Cover for a rooftop junction box, to keep out rain but not air. The box's rim is level across its width and follows five screw points, in mm: (±84, 0), (±84, 146.5) and (0, 185.7), with y uphill. Its outer face lies 5.8 mm outside the lines joining them, with round corners, and leans out 0.5 degree downward.

Each screw has a head 9.1 mm wide and 4 mm high, a neck 3.4 mm thick and 15 mm long, then 10.4 mm of 4.8 mm thread. Its rubber washer is 8.5 x 1.5 mm and works at 1.2 mm. In the box the thread starts 10.8 mm below the rim. Undone screws must stay on the lid without pushing it up.

A cable fitting stands outside the downhill wall, 26 mm below the rim. Room above the rim: 15 mm. Sun, -35 to +75 °C, flame-retardant; 100,000 a year.

With no need to be airtight, a lapping skirt does the work of a gasket. It hangs 14 mm down outside the rim, well clear of the cable fitting, and is 2.5 mm thick. It starts 0.5 mm from the wall and opens by 2 degrees, which is also its mould draft. The inside corner has a radius of only 0.5 mm, so the rim seats on the flat.

The lid is flame-retardant polycarbonate, in a grade stabilised against ultraviolet light, with a 3 mm top. Each 4.2 mm hole lets the screw's neck slide but stops its 4.8 mm thread, which is screwed through once. Top and washer take 4.2 mm of the neck, so a screw can rise almost 10.8 mm. Its 10.4 mm of thread is then out of the box's thread before it touches the lid.

Each washer lies in a cup 10 mm wide and 1.8 mm deep, which keeps the rubber from spreading. The heads end 8.2 mm above the rim.

CAD program (FreeCAD, mm):

```python
"""Lid. It lies on the rim with z = 0; the skirt laps the walls"""

import FreeCAD as App
import Part
from FreeCAD import Vector
from math import radians, tan

HALF_WIDTH, EAVE_Y, PEAK_SLOPE = 84, 146.5, 25
RIM_OUT = 5.8
DECK_BOSS_D = 12.5
CUP_D, CUP_DEPTH = 10, 1.8  # the cup keeps a washer from spreading, and stops the screw once it is full
LID_T, SKIRT_T, SKIRT_H, LID_PLAY, LID_HOLE_D = 3, 2.5, 14, 0.5, 4.2


def house(half, foot, eave):
    return [(-half, foot), (half, foot), (half, eave), (0, eave + half * tan(radians(PEAK_SLOPE))), (-half, eave)]


CORNERS = house(HALF_WIDTH, 0, EAVE_Y)


def outline(reach, z):
    """The box's plan at height z, so far outside the lines joining the screw points."""
    plan = Part.makePolygon([Vector(x, y, 0) for x, y in CORNERS + CORNERS[:1]])
    return plan.makeOffset2D(reach).Wires[0].translated(Vector(0, 0, z))


def drafted(reach, height):
    """A solid up from the skirt's foot, its sides leaning in by 2 degrees."""
    top = outline(reach - height * tan(radians(2)), height - SKIRT_H)
    return Part.makeLoft([outline(reach, -SKIRT_H), top], True, True)


def turned(*profile):
    """A solid about z from (radius, z) points."""
    wire = Part.makePolygon([Vector(r, 0, z) for r, z in profile + profile[:1]])
    return Part.Face(wire).revolve(Vector(0, 0, 0), Vector(0, 0, 1), 360)


def washer_cup(foot):
    """A boss whose rim surrounds a rubber washer on z = 0."""
    rim, cup = DECK_BOSS_D / 2, CUP_D / 2
    return turned((0, -foot), (rim + 0.2, -foot), (rim, CUP_DEPTH), (cup + 0.05, CUP_DEPTH), (cup, 0), (0, 0))


inside = RIM_OUT + LID_PLAY + SKIRT_H * tan(radians(2))
lid = drafted(inside + SKIRT_T, SKIRT_H + LID_T)
lid = lid.makeFillet(LID_T, [e for e in lid.Edges if abs(e.CenterOfMass.z - LID_T) < 0.01])
lid = lid.cut(drafted(inside, SKIRT_H))
lid = lid.makeFillet(LID_PLAY, [e for e in lid.Edges if abs(e.CenterOfMass.z) < 0.01])

for x, y in CORNERS:
    seam_inward = App.Rotation(Vector(1, 0, 0), Vector(-x, EAVE_Y / 2 - y, 0))
    place = App.Placement(Vector(x, y, LID_T), seam_inward)
    lid = lid.fuse(washer_cup(LID_T / 3).transformed(place.toMatrix()))
    lid = lid.cut(Part.makeCylinder(LID_HOLE_D / 2, SKIRT_H + 2 * LID_T, Vector(x, y, -SKIRT_H)))

result = lid.removeSplitter()
Part.show(result)
```
